- Sits at the centre of a quadcopter's hub, between two flat plates 10 mm apart, and sets four arms square to each other.
- From the hub centre, the arms come in on the diagonals. Each ends in a nose 14 mm wide at 26 mm, and widens evenly to 20 mm at 46 mm.
- Each arm also has M4 screws in 4.2 mm holes at 58 and 80 mm. Its rotor is at 323.5 mm.
- Four M3 screws for the circuit boards pass through on a 30.5 mm square. They must stay in place when an arm is pulled out.
- Loads: clamping by the screws, and side forces from the arm noses.
- Make 1,000 a year, as light as practical.

Screw holes alone let an arm swing: 0.2 mm over the 22 mm between screws is about 2.2 mm at the rotor. A notch round the nose, 50 mm inboard of the outer screw, with 0.15 mm of play a side, roughly halves that.

The part is a disc 68 mm across with four tapered notches, each holding about 8 mm of an arm's nose. The stack screws pass through the disc itself, with 2.7 mm of material between hole and notch, so an arm slides out and leaves them alone.

The loads are mostly compression, so phenolic laminate serves at half the weight of aluminium. It comes as 10 mm sheet, and a router cuts the outline. Notch corners have a 4 mm radius, which a 6 mm cutter reaches. A 32 mm bore removes material that carries nothing.

CAD program (build123d, mm):

```python
"""Root key. Four notches set the arms square to each other. It takes the stack screws, so an arm comes out alone."""

import math
from build123d import *

M3_CLEAR = 3.2
ARM_T = 10
ARM_W = 20
ROOT_NOSE, ROOT_W, ROOT_TAPER = 26, 14, 46
STACK = 30.5  # standard board pattern, M3
STACK_R = STACK / math.sqrt(2)
KEY_D, KEY_BORE, KEY_PLAY = 68, 32, 0.15


def rounded(points):
    """A polygon with rounded corners; a third number at a point is the radius there."""
    face = Face(Wire.make_polygon([p[:2] for p in points]))
    for x, y, r in (p for p in points if len(p) > 2 and p[2]):
        face = face.fillet_2d(r, [min(face.vertices(), key=lambda v: math.hypot(v.X - x, v.Y - y))])
    return face if face.normal_at().Z > 0 else -face


def flip(points, x=1, y=1):
    return [(p[0] * x, p[1] * y, *p[2:]) for p in points]


def both_ends(front):
    return front + flip(front, y=-1)[::-1]


def diagonals(radius):
    return PolarLocations(radius, 4, start_angle=45)


def root_outline(play=0):
    return [(ROOT_NOSE - play, ROOT_W / 2 + play, 4), (ROOT_TAPER, ARM_W / 2 + play, 0 if play else 20)]


with BuildPart() as key:
    with BuildSketch() as plan:
        Circle(KEY_D / 2)
        with diagonals(0):
            add(rounded(both_ends(root_outline(KEY_PLAY))), mode=Mode.SUBTRACT)
        fillet([v for v in plan.vertices() if math.hypot(v.X, v.Y) > KEY_D / 2 - 0.1], 2)
    extrude(amount=ARM_T)
    Hole(KEY_BORE / 2)
    with diagonals(STACK_R):
        Hole(M3_CLEAR / 2)

result = key.part
```
